You are designing the sensing element of a mechanical hygrostat: a band that lengthens in damp air and pulls on a lever when it dries.

It runs between two pins, 2.3 mm in diameter and 38.4 mm apart at 68% RH. Between the lever cheeks at each pin 5.6 mm of width is free, and 2 mm round the pin's surface. We need at least 0.4 mm of growth from 35 to 95% RH.

The pull is 1.5 N when the switch operates and 3.6 N at most; stay under 2 MPa so that it doesn't creep. The pull changes by 0.44 N between switching over and back, and the stretch from that should stay below 0.006 mm. After a step in humidity half the change should show within ten minutes. The range is 0 to 60 C, with 50,000 bands a year.

Stiffness asks for a thick band and quick response for a thin one. I get both by winding one strip of drawn PA6 film, 4.5 x 0.08 mm, four times round the pins. The plies lie loose, so air reaches each of them.

Both runs together have 8 x 4.5 x 0.08 = 2.9 mm2. At about 1,200 MPa that is 90 N/mm, and 0.44 N stretches it 0.005 mm. The greatest pull gives 1.2 MPa. I expect 0.48 mm of growth over the range and half a step in about five minutes; both must be measured on the real film.

There are no holes or clamps to start a tear. The strip is wound taut on a two-pin mandrel, and its ends overlap by 4 mm on one run, just beside a pin, where they are heat-sealed through all plies. Ageing under load in damp and dry air then takes out the first creep.

CAD program (FreeCAD, mm):

```python
"""Sensing band. One strip, wound round both pins; the origin is on the setting lever's pin."""

import FreeCAD as App
import Part
from FreeCAD import Vector

BOARD_Z = 8.5
SHOULDER_H = 3.5
PIN_D = 2.3
TRIP_PIVOT = Vector(-12, -16, 0)
TRIP_ANGLE = 45
TRIP_PIN = Vector(0, 5.5, 0)
SET_PIVOT = Vector(8, 15, 0)
SET_ANGLE = 165
SET_PIN = Vector(-6.4, 1.2, 0)
BAND_W, BAND_T, PLIES = 4.5, 0.08, 4  # drawn film; the plies lie loose on each other, so that the air reaches them
LAP = 4  # the film's ends overlap, and are heat-sealed there through all plies
ON_BOARD = App.Placement(Vector(0, 0, BOARD_Z), App.Rotation())
AT_TRIP = ON_BOARD * App.Placement(TRIP_PIVOT + Vector(0, 0, SHOULDER_H), App.Rotation(Vector(0, 0, 1), TRIP_ANGLE))
AT_SET = ON_BOARD * App.Placement(SET_PIVOT + Vector(0, 0, SHOULDER_H), App.Rotation(Vector(0, 0, 1), SET_ANGLE))
PINS = [AT_TRIP.multVec(TRIP_PIN), AT_SET.multVec(SET_PIN)]
SPAN = PINS[1] - PINS[0]
RUN = SPAN.Length - BAND_T / 2


def loop(r, end):
    z = -BAND_W / 2
    top = r + BAND_T
    start = Vector(-RUN, top, z)
    lap = Part.makePolygon([start, Vector(end, top, z), Vector(end, r, z), Vector(0, r, z)])
    near = Part.Arc(Vector(0, r, z), Vector(r, 0, z), Vector(0, -r, z)).toShape()
    back = Part.LineSegment(Vector(0, -r, z), Vector(-RUN, -r, z)).toShape()
    far = Part.Arc(Vector(-RUN, -r, z), Vector(-RUN - r - BAND_T / 2, BAND_T / 2, z), start).toShape()
    return Part.Face(Part.Wire(lap.Edges + [near, back, far])).extrude(Vector(0, 0, BAND_W))


band = loop(PIN_D / 2 + PLIES * BAND_T, -PIN_D / 2).cut(loop(PIN_D / 2, -PIN_D / 2 - LAP))

result = band
Part.show(result)
```
